We want a white band of light that runs along the right side of a robot's head, over its forehead and back under its chin.

In side view, x is measured from the main axle (minus is forward) and z from the floor. The lid and chin end 286 mm right of the centre line, along (110, 954), (-100, 948), (-214, 918), (-258, 828), (-238, 759), (-197, 733). The canopy and cheek begin at 350 to 351 mm, and there the band should run through (110, 934), (-100, 928), (-208, 906), (-255, 828), (-231, 759), (-195, 736).

It meets a red lamp at x = 110 and ends under the head at x = -174. A white trough behind it carries an LED strip 10 mm wide, 306 mm from the centre line. Rain and sun reach all of it. Build rate: 30 a year.

The band is a strip about 580 mm long that bends round the nose, so it can't be cut from flat sheet and simply laid on. I form it from 3 mm opal acrylic, which hides the single LEDs and keeps its colour in the sun, and trim it on a router.

It fills the room from 287 to 350 mm, which leaves 1 mm beside the lid. Across its width the surface runs straight from one given edge to the other: it falls by 20 mm on top and by only 3 mm at the nose. The top sheds water outward, and the inner edge meets lid and chin without a step. The outer edge does not lie flush: at x = 110 it stands 4 mm above the canopy, whose top is at z = 930, and near z = 881 it lies about 16 mm behind the cheek's front, which is at x = -260.

From the nose backward the profile only widens, above and below. The part and its form therefore draw straight apart along x, although the part wraps round the front and under the head. The rear end is cut square at x = 110 for a thin glue joint with the lamp.

The part in FreeCAD (millimetres):

```python
"""Right light guide."""

import FreeCAD as App
import Part
from FreeCAD import Vector

WALL, SEAM, BOND = 3, 1, 0.15  # formed wall, shut line, line of acrylic glue
HEAD_Z = 717
LID_HALF = 286
LAMP_HALF = 350
LAMP_SEAM_X = 110
HOOD_LINE = [(380, 947), (270, 952), (160, 955), (30, 953), (-100, 948), (-165, 937), (-214, 918), (-243, 893), (-254, 862), (-258, 828), (-257, 795), (-238, 759), (-197, 733), (-150, 720)]
CREST_LINE = [(380, 928), (270, 932), (160, 934), (30, 933), (-100, 928), (-160, 919), (-208, 906), (-239, 888), (-251, 862), (-255, 828), (-254, 795), (-231, 759), (-195, 736), (-150, 724)]
THROAT_X = -174
WINDOW_Z = 818
FAR = 2000


def curve(line, depth):
    """Points along a side view of the head, so deep under it."""
    spline = Part.BSplineCurve()
    spline.interpolate([Vector(x, z, 0) for x, z in line])
    edge = spline.toShape()
    points = []
    for k in range(49):
        u = spline.parameterAtDistance(edge.Length * k / 48, spline.FirstParameter)
        point, tangent = edge.valueAt(u), edge.tangentAt(u)
        points.append(point + Vector(-tangent.y, tangent.x, 0) * depth)
    return points


PLATE_Z = HEAD_Z + WALL
GUIDE_Y = LID_HALF + SEAM


def guide_line(y, depth):
    share = (y - GUIDE_Y) / (LAMP_HALF - GUIDE_Y)
    return [a + (b - a) * share for a, b in zip(curve(HOOD_LINE, depth), curve(CREST_LINE, depth))]


def crest(depth=0):
    """The slope from the hood's edge down to the canopy, so deep under its skin."""
    floor = HEAD_Z - 30 + depth
    sections = []
    for y in (GUIDE_Y - 40, LAMP_HALF + 10):
        run = [Vector(p.x, y, p.y) for p in guide_line(y, depth)]
        spline = Part.BSplineCurve()
        spline.interpolate(Points=run, Parameters=[float(k) for k in range(len(run))])
        front, back = Vector(HOOD_LINE[0][0], y, floor), Vector(-60, y, floor)
        sections.append(Part.Wire([
            spline.toShape(),
            Part.makeLine(run[-1], back),
            Part.makeLine(back, front),
            Part.makeLine(front, run[0]),
        ]))
    return Part.makeLoft(sections, True, True)


def throat():
    """Where light guide and channel end under the head."""
    return Part.makeBox(-50 - THROAT_X, FAR, WINDOW_Z - (HEAD_Z - 40), Vector(THROAT_X, 0, HEAD_Z - 40))


def make_right_light_guide():
    within = Part.makeBox(LAMP_SEAM_X - BOND / 2 + FAR, LAMP_HALF - GUIDE_Y, FAR, Vector(-FAR, GUIDE_Y, PLATE_Z))
    return crest().common(within).cut(crest(WALL)).cut(throat())


result = make_right_light_guide()
Part.show(result)
```
